Vacuum at 41 kPa below ambient reaches a wafer prealigner's chuck through a valve, and one body, 200 a year, must join valve, hoses, grip switch and vent filter. It hangs under a deck from two M3 screws 12 mm apart front to back; from their midpoint a panel stands 13 mm to the front and a drive 42 mm to the rear, and the supply hose arrives from the right, 23 mm below the deck. The valve, to ISO 15218, mounts on the left with three ports in line at 3.8 mm, for chuck, vacuum and vent, and two M3 screws 9.7 mm apart; supply fitting, downward chuck fitting and switch have M5 studs 4 mm long, the filter an M3 stud of 3 mm, and the room is clean and dry.

Everything screws straight into one block, so the only hoses are those to the inlet and the chuck. It is 6061-T6, 18 x 20 x 43 mm, milled, drilled from five sides and anodised. The 20 mm depth leaves 3 mm to the panel.

The valve's middle port runs straight through to the supply fitting on the opposite face. The lower port meets a 2.5 mm gallery that rises from the chuck's fitting, and the upper one meets the vent. The switch taps the gallery, so it reads the vacuum at the chuck and not the supply.

The gallery lies 4 mm off the middle, toward the valve. That keeps more than 3 mm of metal between it and the supply port, and its drill point stops about 1.4 mm below the middle passage. A leak between those two would bypass the valve. The M5 threads are 5.5 mm deep, so the 4 mm studs seat on their sealing rings before they bottom.

The model, in FreeCAD:

```python
"""Manifold.

The origin lies in the block's underside, 43 mm below the deck and under the midpoint of the two deck screws; x points right, y to the rear.
DECK_MID, DECK_Z, INLET_Z, MANIFOLD_Z and SWITCH_Z are heights above the prealigner's own underside, 50 mm below this origin.
"""

import FreeCAD as App
import Part
from FreeCAD import Vector

UP = Vector(0, 0, 1)
DOWN = Vector(0, 0, -1)
RIGHT = Vector(1, 0, 0)
LEFT = Vector(-1, 0, 0)
REAR = Vector(0, 1, 0)
SIDES = (-1, 1)
PITCH = {2: 0.4, 2.5: 0.45, 3: 0.5, 4: 0.7, 5: 0.8, 8: 1}  # M8 is fine
DECK_MID, DECK_T = 96, 6
DECK_Z = DECK_MID - DECK_T / 2
INLET_Z = 70
MANIFOLD = (18, 20, 43)
MANIFOLD_Z = DECK_Z - MANIFOLD[2]
MANIFOLD_SCREWS = 12
GALLERY_X = -4
GALLERY_D = 2.5
BLEED_D = 2
SWITCH_Z = 60
VALVE_PORTS = 3.8
VALVE_PORT_D = 1.6
VALVE_SCREWS = 9.7
PORT_L = 4
PORT_SPARE = 1.5
FILTER_STUD = 3


def spot(x, y, z, way=UP):
    """A place on a face, its z pointing out of the metal."""
    x_dir = REAR if way.x else RIGHT
    return App.Placement(Vector(x, y, z), App.Rotation(x_dir, way.cross(x_dir), way, "ZXY"))


def both(size, middle=0):
    return middle - size / 2, middle + size / 2


def bore(d, depth):
    return Part.makeCylinder(d / 2, depth, Vector(0, 0, -depth))


def drilled(d, depth):
    tip = Part.makeCone(0, d / 2, 0.3 * d, Vector(0, 0, -depth - 0.3 * d))
    return bore(d, depth).fuse(tip)


def tapped(d, depth):
    return bore(d, depth).fuse(drilled(d - PITCH[d], depth + 3 * PITCH[d])).removeSplitter()


half, inlet = MANIFOLD[0] / 2, INLET_Z - MANIFOLD_Z
holes = [(spot(0, y, MANIFOLD[2]), tapped(3, 7)) for y in both(MANIFOLD_SCREWS)]

# from the inlet
holes.append((spot(half, 0, inlet, RIGHT), tapped(5, PORT_L + PORT_SPARE)))

# to the chuck
place = spot(GALLERY_X, 0, 0, DOWN)
holes.append((place, tapped(5, PORT_L + PORT_SPARE)))
holes.append((place, drilled(GALLERY_D, inlet - VALVE_PORTS + VALVE_PORT_D / 2)))

# vacuum switch
place = spot(GALLERY_X, MANIFOLD[1] / 2, SWITCH_Z - MANIFOLD_Z, REAR)
holes.append((place, tapped(5, PORT_L + PORT_SPARE)))
holes.append((place, bore(BLEED_D, MANIFOLD[1] / 2)))

# vent
place = spot(GALLERY_X, MANIFOLD[1] / 2, inlet + VALVE_PORTS, REAR)
holes.append((place, tapped(3, FILTER_STUD + PORT_SPARE)))
holes.append((place, drilled(BLEED_D, MANIFOLD[1] / 2 + 1)))

# valve pad, ISO 15218
holes.append((spot(-half, 0, inlet, LEFT), bore(VALVE_PORT_D, half + 3)))
for s in SIDES:
    holes.append((spot(-half, 0, inlet + s * VALVE_PORTS, LEFT), bore(VALVE_PORT_D, half + GALLERY_X)))
for y in both(VALVE_SCREWS):
    holes.append((spot(-half, y, inlet, LEFT), tapped(3, 6)))

manifold = Part.makeBox(*MANIFOLD, Vector(-half, -MANIFOLD[1] / 2, 0))
for place, hole in holes:
    manifold = manifold.cut(hole.transformed(place.toMatrix()))

result = manifold.removeSplitter()
Part.show(result)
```
